The rear end of a servo motor must carry bearing, encoder and two connectors; 12,000 a year. From the housing's rear face, it enters an 84 mm bore by 5.5 mm and takes a 35 x 11 bearing (256 N radial) from -7 to 4 mm with 2.2 mm of spring and shim behind it, a 50 mm encoder on M3 screws 10 mm up at 31.5 mm/135° and 315°, an M4 earth screw, and a cover at 33.1 mm with M3 screws at (19, ±39.6) and (-36.6, ±28.2). Connector bases, 28 mm square with M2.5 screws on 22.6 mm, sit at 180°, 47.2 mm out, 16.5 mm back and 19.2 mm to either side; winding headers, 7.4 x 18.5 and 5 x 8 mm, pass through at 30.5 mm/180° and 28.7 mm/240°; M4 bolts arrive at 46.7 mm/60° and every 90°, a dowel at 210°; dust must stay out.

Most of this piece is a deep room with thin walls, bosses and windows. Milling it would turn over half the block into chips, so I pressure die-cast it in A380 and machine only seats, joint faces and threads.

- **Room:** 80 mm across at the cover and drafted 1.8°, down to a bulkhead 3.5 mm thick, or 3 mm where the joint face is milled. It is cored out into the pad and the three wings, so the walls stay thin; ribs and bosses return metal where screws go.
- **Bearing:** a hub stands on both sides of the bulkhead. Its G6 bore lets the outer ring slide, and a groove takes an O-ring that stops the ring creeping.
- **Headers:** each window has 1.2 mm of play and flares 15° toward the winding, because the headers enter blind.
- **Pad:** the wall is about 4 mm thick at the rear screws. Most of the M2.5 holes go right through, so thread locker must seal them.

The model, in CadQuery:

```python
"""Rear shield."""

import math
import cadquery as cq

DIE_STOCK = 0.5
DRAFT = 2  # outside, degrees
CORE_DRAFT = 3  # in pockets, degrees
CAST_R = 1.5  # inside corners
LEAD = 0.5  # lead-in chamfer
PLAY = 0.07  # of a spigot in its bore, at the most
DOWEL_D = 3
DOWEL_IN = 6
DOWEL_ANGLE = 210
DOWEL_SEAT = DOWEL_D - 0.02
DOWEL_DRILL = DOWEL_D - 0.2
REAM_SHORT = 0.5  # a reamer stops so far short of the drill's point
PITCHES = {2.5: 0.45, 3: 0.5, 4: 0.7, 5: 0.8}
GROOVE_W, GROOVE_DEPTH = 2, 1.2  # 20% squeeze
SPIGOT_L, SPIGOT_WALL, GROOVE_FROM = 5.5, 3.3, 1.6
FRAME = 89.4
HALF = FRAME / 2
TIE_R = 46.7
TIE_ANGLE = 60
REAR_OD = 35
REAR_W = 11
REAR_BEARING_AT = 104
REAR_SEAT = REAR_OD + 0.02  # G6: the outer ring slides
CREEP_DEPTH = 1.3  # a groove round that seat, whose greased O-ring (13% squeeze) keeps the ring from creeping
WAVE_H = 1.7
SHIM_T = 0.5
JOINT_AT = 111
LAND = 28.5  # half the width of each flat side
CORNER_R = 5
BAND = 12
RIB = 18
COVER_AT = 144.1
SHIELD_L = COVER_AT - JOINT_AT
PAD = 47.2
PAD_HALF, ROUND_R = (35.2, 34.3), (HALF, 43)
WING_TOP, WING_NEAR, WING_FAR = (HALF, 43.2), (19.8, 19), (LAND, 23)  # a wing is wider on the side where a tie bolt arrives
SHELF_DEPTH = 1
PAD_DRAFT = 0.9  # as cast; the pad is milled flat
BULKHEAD, ROOM_D, ROOM_DRAFT, ROOM_R, FLOOR_R = 3, 80, 1.8, 1.9, 0.8
RIM, PAD_WALL, SCREW_WALL = 3, 3.9, 2.8  # at the cover: the wall, that of the pad, and from a cover screw's axis to the room
TIE_BOSS_D, TIE_BOSS_H, DOWEL_BOSS_H, SILL_H, SILL_W = 6.6, 10.6, 8.2, 7.5, 9  # in the pad's corners: over a tie bolt, over the dowel, and behind both
PIN_D, PIN_L = 3, 9  # cored leads of the M4 holes
WINDOW_PLAY, WINDOW_FLARE = 1.2, 15  # round each header; the windows flare toward the stator, as a lead-in
REAR_HUB_D, REAR_HUB_FROM, REAR_HUB_TO, REAR_THROAT = 42, -7.5, 8.7, 28
REAR_SHOULDER = REAR_BEARING_AT + REAR_W + WAVE_H + SHIM_T - JOINT_AT
POST_R, POST_ANGLE, POST_D, POST_H = 31.5, 135, 6, 10  # the encoder's spring plate, holes on a 63 circle
EARTH_R, EARTH_ANGLE, EARTH_D, EARTH_H = 31, 45, 8, 12
PORT_D, PORT_L, SPOT_FACE = 14, 5.5, 10
TIE_DEPTH, COVER_DEPTH, POST_DEPTH, EARTH_DEPTH, BASE_DEPTH = 7.2, 7, 6.6, 8.7, 5.8  # tapped; the last goes through the pad, and thread locker seals it
COVER_SCREWS = [(x, side * y) for x, y in ((19, 39.6), (-36.6, 28.2)) for side in (1, -1)]
STATOR_D = 84
PHASE = dict(radius=30.5, angle=180, width=7.4, length=18.5)
SWITCH = dict(radius=28.7, angle=240, width=5, length=8)
CATCH = 0.6
SWIVEL_AT = 127.5
SWIVEL_SIDE = 19.2
BASE_HOLES = 22.6


def polar(radius, angle):
    return radius * math.cos(math.radians(angle)), radius * math.sin(math.radians(angle))


def lean(height, angle=DRAFT):
    return height * math.tan(math.radians(angle))


def rounded(wire, corners):
    """A flat wire with its corners (x, y, radius) rounded."""
    face = cq.Face.makeFromWires(wire)
    for x, y, radius in corners:
        corner = min(face.Vertices(), key=lambda v: math.hypot(v.X - x, v.Y - y))
        face = face.fillet2D(radius, [corner])
    return face.outerWire()


def outline(corners):
    """A wire through corners (x, y) or (x, y, radius)."""
    wire = cq.Wire.makePolygon([cq.Vector(*corner[:2]) for corner in corners], close=True)
    return rounded(wire, [corner for corner in corners if len(corner) > 2])


def turned(corners):
    """A solid of revolution, its half section through corners (radius, z) or (radius, z, fillet)."""
    section = outline(corners).moved(cq.Plane.named("XZ").location)
    return cq.Workplane("XZ").add(section).toPending().revolve(360, (0, 0, 0), (0, 1, 0))


def drill_depth(size, depth):
    return depth + 2 * PITCHES[size]


def tapped_hole(size, depth):
    """Thread, tap drill and its point, from z = 0 downward."""
    core, floor = (size - PITCHES[size]) / 2, drill_depth(size, depth)
    return turned([(0, 0), (size / 2, 0), (size / 2, -depth), (core, -depth), (core, -floor), (0, -floor - lean(core, 20))])


def blind_hole(size, depth, drill=None):
    """From z = 0 downward, with the drill's point; if it is reamed, the drill goes deeper."""
    wall = [(size / 2, -depth), (drill / 2, -depth), (drill / 2, -depth - REAM_SHORT)] if drill else [(size / 2, -depth)]
    radius, floor = wall[-1]
    return turned([(0, 0), (size / 2, 0), *wall, (0, floor - lean(radius, 20))])


def upside_down(tool):
    return tool.rotate((0, 0, 0), (1, 0, 0), 180)


def seat_of(connector):
    """A header's place round the axis: x points inward, and its catch is at -y."""
    x, y = polar(connector["radius"], connector["angle"])
    return cq.Location((x, y, 0), (0, 0, 1), connector["angle"] - 180)


def spigot_outline(bore, face, way):
    """From the root of a spigot, past its O-ring groove, to its chamfered end."""
    radius, root = (bore - PLAY) / 2, bore / 2 - GROOVE_DEPTH
    steps = [(radius, 0), (radius, GROOVE_FROM), (root, GROOVE_FROM), (root, GROOVE_FROM + GROOVE_W), (radius, GROOVE_FROM + GROOVE_W), (radius, SPIGOT_L - LEAD), (radius - LEAD, SPIGOT_L)]
    return [(r, face + way * z) for r, z in steps]


TIE_PLACES = [polar(TIE_R, TIE_ANGLE + 90 * k) for k in range(4)]
POST_PLACES = [polar(POST_R, POST_ANGLE + 180 * k) for k in range(2)]
EARTH_PLACE, DOWEL_PLACE = polar(EARTH_R, EARTH_ANGLE), polar(TIE_R, DOWEL_ANGLE)
BASE_PLACES = [(i * BASE_HOLES / 2, j * BASE_HOLES / 2) for i in (1, -1) for j in (1, -1)]
SWEPT = FRAME * 0.72  # a radius that clears every corner


def rear_outline(end, pad, z):
    """The rear shield's outline at the housing (end 0) or at the cover (end 1): a round with the pad and three wings."""
    top, near, far, half, radius = WING_TOP[end], WING_NEAR[end], WING_FAR[end], PAD_HALF[end], ROUND_R[end]
    under = near + WING_FAR[1] - WING_NEAR[1]  # no tie bolt arrives at this edge of the underside

    def foot(offset):  # where a wall meets the round
        return math.sqrt(radius**2 - offset**2)

    def crown(start, stop):  # the round between two walls
        a, b = (math.degrees(math.atan2(y, x)) for x, y in (start, stop))
        return [(*start, 1.5), (*polar(radius / math.cos(math.radians(b - a) / 2), (a + b) / 2), radius / 2), (*stop, 1.5)]

    return outline([
        (top, near, 2), *crown((foot(near), near), (far, foot(far))), (far, top, 2), (-near, top, 2), (-near, foot(near), 1.5), (-foot(half), half, 2), (-pad, half, 1),
        (-pad, -half, 1), (-far, -half, CORNER_R), (-far, -top, 2), (under, -top, 2), *crown((under, -foot(under)), (foot(far), -far)), (top, -far, 2)]).moved(cq.Location((0, 0, z)))


def pad_plane(side):
    """On the connector pad at a swivel: x toward the shaft end, z out of the pad."""
    return cq.Plane(origin=(-PAD, side * SWIVEL_SIDE, SWIVEL_AT - JOINT_AT), xDir=(0, 0, -1), normal=(-1, 0, 0))


def header_windows():
    """The cores of both windows in the bulkhead"""
    bottom, height = -DIE_STOCK - CAST_R, BULKHEAD + DIE_STOCK + 2 * CAST_R
    play = 2 * (WINDOW_PLAY + lean(BULKHEAD - bottom, WINDOW_FLARE))
    windows = cq.Workplane()
    for connector in (PHASE, SWITCH):
        mouth = (
            cq.Sketch()
            .rect(connector["width"] + play, connector["length"] + CATCH + play)
            .vertices()
            .fillet(CAST_R + lean(height, WINDOW_FLARE))
        )
        plane = cq.Plane(seat_of(connector) * cq.Location((0, -CATCH / 2, bottom)))
        windows = windows.add(cq.Workplane(plane).placeSketch(mouth).extrude(height, taper=WINDOW_FLARE))
    return windows.combine()


def room_outline(depth):
    """The encoder's room, so far below its mouth: a round, cored out into the three wings and the pad, round a rib for each cover screw"""
    inset = lean(depth, ROOM_DRAFT)
    wall, rib, radius = RIM + inset, SCREW_WALL + inset, ROOM_D / 2 - inset
    top, near, far, side, pad = WING_TOP[1] - wall, WING_NEAR[1] - wall, WING_FAR[1] - wall, PAD_HALF[1] - wall, PAD_WALL + inset - PAD
    (wing_x, wing_y), (pad_x, pad_y), nose = COVER_SCREWS[0], COVER_SCREWS[2], rib - 0.1
    inner, join = ROOM_R - inset, 0.6 + inset  # in the corners, and where a wall meets the round

    def foot(offset):
        return math.sqrt(radius**2 - offset**2)

    # the wall beside a wing's rib is slightly tilted
    tilt = math.atan(RIM / (wing_y - SCREW_WALL))
    away = WING_FAR[1] * math.cos(tilt) - inset
    tilted_x = (away - (wing_y - rib) * math.sin(tilt)) / math.cos(tilt)
    tilted_foot = polar(radius, math.degrees(tilt + math.acos(away / radius)))

    wing_rib = [(*tilted_foot, join), (tilted_x, wing_y - rib, inner), (wing_x - rib, wing_y - rib, 1 + inset), (wing_x - rib, top, inner)]
    pad_rib = [
        (-foot(side), side, join), (pad_x + rib, side, inner), (pad_x + rib, pad_y - rib, nose),
        (pad_x - rib, pad_y - rib, nose), (pad_x - rib, side, inner), (pad, side, inner)]

    def below(corners):
        return [(x, -y, r) for x, y, r in corners[::-1]]

    runs = [
        [(foot(far), -far, join), (top, -far, inner), (top, near, inner), (foot(near), near, join)],
        [*wing_rib, (-near, top, inner), (-near, foot(near), join)],
        [*pad_rib, *below(pad_rib)],
        [(-far, -foot(far), join), (-far, -top, inner), *below(wing_rib)],
    ]
    edges = []
    for before, run in zip([runs[-1], *runs[:-1]], runs):
        start, stop = (math.degrees(math.atan2(y, x)) for x, y, _ in (before[-1], run[0]))
        edges.append(cq.Edge.makeCircle(radius, cq.Vector(0, 0, 0), cq.Vector(0, 0, 1), start, stop))
        edges += [cq.Edge.makeLine(cq.Vector(*a[:2]), cq.Vector(*b[:2])) for a, b in zip(run, run[1:])]
    return rounded(cq.Wire.assembleEdges(edges), [corner for run in runs for corner in run])


def post(size, height):
    """Stands on the bulkhead, up to this height."""
    top, foot = size / 2, size / 2 + lean(height - BULKHEAD, CORE_DRAFT)
    return turned([(0, 0), (foot + FLOOR_R, 0), (foot + FLOOR_R, BULKHEAD), (foot, BULKHEAD, FLOOR_R), (top, height), (0, height)])


def room_core():
    """The steel that forms the room, from the cover's side down to the bulkhead"""
    end = SHIELD_L + DIE_STOCK
    steel = cq.Solid.makeLoft([room_outline(end - z).moved(cq.Location((0, 0, z))) for z in (BULKHEAD, end)], True)
    return cq.Workplane(obj=steel).faces("<Z").edges().fillet(FLOOR_R)


def cored_lead():
    """From z = 0 upward: the pin that starts a hole for an M4 thread."""
    return turned([(0, 0), (PIN_D / 2, 0), (PIN_D / 2 - lean(PIN_L), PIN_L, 0.8), (0, PIN_L)])


def rear_shield_casting():
    end, spigot, hub = SHIELD_L + DIE_STOCK, STATOR_D / 2 + DIE_STOCK, REAR_HUB_D / 2
    inside, tip, joint = STATOR_D / 2 - SPIGOT_WALL, -SPIGOT_L - DIE_STOCK, -DIE_STOCK
    shoulder, nose, pad = REAR_SHOULDER - DIE_STOCK, REAR_HUB_FROM - DIE_STOCK, PAD + DIE_STOCK / 2
    casting = cq.Workplane(obj=cq.Solid.makeLoft([rear_outline(0, pad + lean(end, PAD_DRAFT), joint), rear_outline(1, pad, end)], True))
    # a shelf and two flutes carry the housing's lines on, and fade toward the cover
    low = HALF - SHELF_DEPTH
    shelf = [(2 - BAND, HALF + 1), (-BAND - 2, low), (-LAND, low), (-LAND, HALF + 1)]
    flute = [(BAND - 3, HALF + 1), (BAND + 3, low), (RIB + 1, HALF + 1)]
    for corners, side in ((shelf, 1), (flute, 1), (flute, -1)):
        run = cq.Vector(0, side * (WING_TOP[1] + 0.05 - low), end - joint)
        section = outline([(x, side * y) for x, y in corners]).moved(cq.Location((0, 0, joint)))
        casting = casting.cut(cq.Solid.extrudeLinear(section, [], run))
    # from here on: the room, the spigot and the bearing hub
    casting = casting.cut(room_core())
    casting = casting.union(turned([
        (inside, tip), (spigot, tip), (spigot + lean(SPIGOT_L), joint, 0.8), (spigot + 1.3, joint), (spigot + 1.3, 0),
        (inside - 2, 0), (inside - 2, joint), (inside - lean(SPIGOT_L, CORE_DRAFT), joint, CAST_R)]))
    casting = casting.union(turned([
        (0, nose), (hub - lean(-nose, CORE_DRAFT), nose), (hub, joint, CAST_R), (hub + 2, joint), (hub + 2, BULKHEAD),
        (hub, BULKHEAD, CAST_R), (hub - lean(REAR_HUB_TO - BULKHEAD, CORE_DRAFT), REAR_HUB_TO, 1), (0, REAR_HUB_TO)]))
    bore, throat = (REAR_OD - DIE_STOCK) / 2, REAR_THROAT / 2
    casting = casting.cut(turned([
        (0, nose), (bore, nose), (bore - lean(shoulder - nose), shoulder, 0.8), (throat, shoulder),
        (throat + lean(REAR_HUB_TO - shoulder, CORE_DRAFT), REAR_HUB_TO), (0, REAR_HUB_TO)]))
    # bosses in the pad's corners, and posts for the encoder's spring plate and the earth lug
    for (x, y), height in ((TIE_PLACES[1], TIE_BOSS_H), (DOWEL_PLACE, DOWEL_BOSS_H)):
        casting = casting.union(post(TIE_BOSS_D, height).translate((x, y, 0)))
        sill = cq.Workplane().box(TIE_BOSS_D, SILL_W, SILL_H, centered=(True, True, False))
        casting = casting.union(sill.translate((x - TIE_BOSS_D / 4, y + math.copysign(SILL_W / 2, y), 0)))
    for x, y in POST_PLACES:
        casting = casting.union(post(POST_D, POST_H + DIE_STOCK).translate((x, y, 0)))
    casting = casting.union(post(EARTH_D, EARTH_H + DIE_STOCK).translate((*EARTH_PLACE, 0)))
    for x, y in TIE_PLACES:
        casting = casting.cut(cored_lead().translate((x, y, joint)))
    casting = casting.cut(upside_down(cored_lead()).translate((*EARTH_PLACE, EARTH_H + DIE_STOCK)))
    return casting.cut(header_windows())


CREEP_AT = REAR_BEARING_AT + REAR_W / 2


def rear_bore_outline():
    bore, root = REAR_SEAT / 2, REAR_OD / 2 + CREEP_DEPTH
    start, stop = (CREEP_AT - JOINT_AT + side * GROOVE_W / 2 for side in (-1, 1))
    return [(bore + LEAD, REAR_HUB_FROM), (bore, REAR_HUB_FROM + LEAD), (bore, start), (root, start), (root, stop), (bore, stop), (bore, REAR_SHOULDER), (REAR_THROAT / 2 - 1, REAR_SHOULDER)]


clear = STATOR_D / 2 - SPIGOT_WALL - 2
shield = rear_shield_casting()
shield = shield.cut(turned([
    (SWEPT, 0), *spigot_outline(STATOR_D, 0, -1), (clear, -SPIGOT_L), (clear, REAR_HUB_FROM),
    *rear_bore_outline(), (0, REAR_SHOULDER), (0, -10), (SWEPT, -10)]))
# the cover's face and the pad are milled flat
shield = shield.intersect(
    cq.Workplane(origin=(-PAD, 0, -10)).box(PAD + SWEPT, 2 * SWEPT, SHIELD_L + 10, centered=(False, True, False))
)
for place in [(x, y, POST_H) for x, y in POST_PLACES] + [(*EARTH_PLACE, EARTH_H)]:
    shield = shield.cut(cq.Workplane(origin=place).circle(SPOT_FACE / 2).extrude(2 * DIE_STOCK))
for x, y in TIE_PLACES:
    shield = shield.cut(upside_down(tapped_hole(4, TIE_DEPTH)).translate((x, y, 0)))
shield = shield.cut(upside_down(blind_hole(DOWEL_SEAT, DOWEL_IN, DOWEL_DRILL)).translate((*DOWEL_PLACE, 0)))
for x, y in COVER_SCREWS:
    shield = shield.cut(tapped_hole(3, COVER_DEPTH).translate((x, y, SHIELD_L)))
for x, y in POST_PLACES:
    shield = shield.cut(tapped_hole(3, POST_DEPTH).translate((x, y, POST_H)))
shield = shield.cut(tapped_hole(4, EARTH_DEPTH).translate((*EARTH_PLACE, EARTH_H)))
# each seat takes the 28 mm base of an M23 receptacle, holes on 22.6
for side in (1, -1):
    seat = pad_plane(side).location
    shield = shield.cut(blind_hole(PORT_D, PORT_L).val().moved(seat))
    for x, y in BASE_PLACES:
        shield = shield.cut(tapped_hole(2.5, BASE_DEPTH).val().moved(seat * cq.Location((x, y, 0))))

result = shield
```
